On each side of a tracked robot, an M10 screw pushes the idler's slider back to tighten the rubber track. I need the piece that the screw reacts against.

It sits in a folded steel channel of 3 mm mild steel, whose flanges are 40.4 mm apart inside and reach 27 mm from the web. The screw runs along the channel, midway between the flanges and 20 mm from the web's inner face.

Taking the idler axle's nominal place as datum, the screw's locknut bears on your piece 62 mm ahead of it. The slider's front face comes as near as 50 mm ahead when the track is slack. The channel's rear end is 48 mm behind the datum. With your piece in it, the channel is welded over the ends of two cross tubes, which then block the screw's line from both ends.

At peak drive one track run pulls 514 N more than the other. With the pretension of both, allow for 2 kN along the screw. Mud and water get in here. Make 400 a year, two per robot.

The screw needs a thread that stands square across the channel and passes 2 kN into it. A thick flat plate does this. I take 10 mm mild steel S235, which leaves 2 mm to the slider at the slack end and gives the M10 thread one diameter of engagement.

The plate is 39.8 mm wide, which leaves 0.3 mm a side between the flanges, 0.6 mm in all. Folding can move the flanges by 0.3 mm and the laser can miss the plate's width by 0.2 mm, so at worst 0.1 mm is left. With only 0.1 mm a side, some plates would be up to 0.3 mm too wide and jam. At the other extreme the gap is 0.55 mm a side, which the welds bridge. The plate is welded to the flanges and to the web on the locknut's side only: on the other side, a 3 mm fillet at the web would reach 1 mm into the slider's travel. Its two corners at the web are clipped by 3 mm to clear the channel's inside bends. It stands 36 mm high from the web, which leaves 16 mm of steel beyond the screw's axis. The outer corners are clipped by 8 mm.

The outline is laser cut. The hole is drilled and tapped only after the plate is welded in, so weld shrinkage can't tilt or close the thread. This must be done before the channel goes on its cross tubes, with a long drill and an extended tap through the channel's rear end, 100 mm from the plate.

CAD program (build123d, mm):

```python
"""Tension lug.

The origin is on the screw's axis, in the face under the locknut, 62 mm ahead of the brief's datum.
z points back to the slider, -y to the channel's web.
"""

from build123d import *

PLATE_T = 3
LUG_T = 10
TUBE_H = 40
BEAM_H = TUBE_H + 2 * PLATE_T + 0.4
LUG_W = 36
SCREW_OFF = 20


def both(half):
    """A symmetric outline from its +x half."""
    return [*half, *((-x, y) for x, y in reversed(half))]


def outline(points, radius=0):
    turn = sum(a[0] * b[1] - a[1] * b[0] for a, b in zip(points, [*points[1:], points[0]]))
    with BuildSketch() as sketch:
        Polygon(*(points if turn > 0 else points[::-1]), align=None)
        if radius:
            fillet(sketch.vertices(), radius)
    return sketch.sketch


half = BEAM_H / 2 - PLATE_T - 0.3  # room for the errors of folding and laser cutting
with BuildPart() as lug:
    with BuildSketch():
        add(outline(both([(half - 3, -SCREW_OFF), (half, 3 - SCREW_OFF), (half, LUG_W - SCREW_OFF - 8), (half - 8, LUG_W - SCREW_OFF)])))
        Circle(5, mode=Mode.SUBTRACT)
    extrude(amount=LUG_T)

result = lug.part
```
